- Brings current through the rear wall of a motor: 8.5 A rms lasting, 35 A for 2 s, 60 A for 0.05 s.
- Datum: its outer tip.
- Outside, 0 to 9 mm: a male tab to ISO 8092-1, size 6.3 x 0.8, for a harness socket with a detent 4 mm from the tip.
- 9 to 16 mm: enclosed by the plastic wall, which must hold it against plugging and unplugging.
- 22 to 24 mm: passes freely through a plate.
- From 24 mm: a 2.24 mm copper lead, centred at 25.6, and a 0.5 mm wire at 29 are brazed on. Free to 33 mm.
- -40 to 140 °C.
- 200,000 a year, two to a motor.

The socket fixes the section at 6.3 x 0.8 mm, so the material decides how warm it runs. Copper conducts better than brass and brazes readily to copper leads. The blade is blanked flat from strip, with no bends.

Its length of 31 mm leaves 7 mm beyond the plate for the two brazed joints. A 1.65 mm hole 4 mm from the tip takes the socket's detent. A 2 mm hole at 12 mm lies inside the wall, where the plastic flows through and locks the blade lengthwise.

That second hole is the narrowest section in the current's path: 4.3 x 0.8 = 3.4 mm². It carries 2.5 A/mm² at 8.5 A and 10 A/mm² during the 2 s at 35 A.

The tip's corners are cut back 1 mm to guide it into the socket. That guides it only sideways: a tip left square across its 0.8 mm thickness can catch on the socket's springs and scrape them. So both broad faces are bevelled at 10° over the first 1 mm, coined in the blanking tool, which leaves the edge 0.45 mm thick. Only the tab is silver plated, for a steady contact; the other end stays bare for brazing.

CAD program (CadQuery, mm):

```python
"""Terminal."""

import cadquery as cq

BLADE_W = 6.3
BLADE_T = 0.8
BLADE_L = 31
BLADE_POINT = 1
BLADE_BEVEL = (1, 0.175)  # coined on both broad faces of the tip (long, deep): 10 degrees
BLADE_HOLES = ((4, 1.65), (12, 2))  # from the point, across: the plug's detent, the anchor in the cover

blade = (
    cq.Workplane("XY")
    .box(BLADE_W, BLADE_L, BLADE_T, centered=(True, False, False))
    .edges("|Z and <Y")
    .chamfer(BLADE_POINT)
)
long, deep = BLADE_BEVEL
for face, edge in ((0, deep), (BLADE_T, BLADE_T - deep)):
    wedge = (
        cq.Workplane("YZ", origin=(-BLADE_W, 0, 0))
        .polyline([(0, face), (long, face), (0, edge)])
        .close()
        .extrude(2 * BLADE_W)
    )
    blade = blade.cut(wedge)
for y, d in BLADE_HOLES:
    blade = blade.cut(cq.Workplane("XY").center(0, y).circle(d / 2).extrude(BLADE_T))

result = blade
```
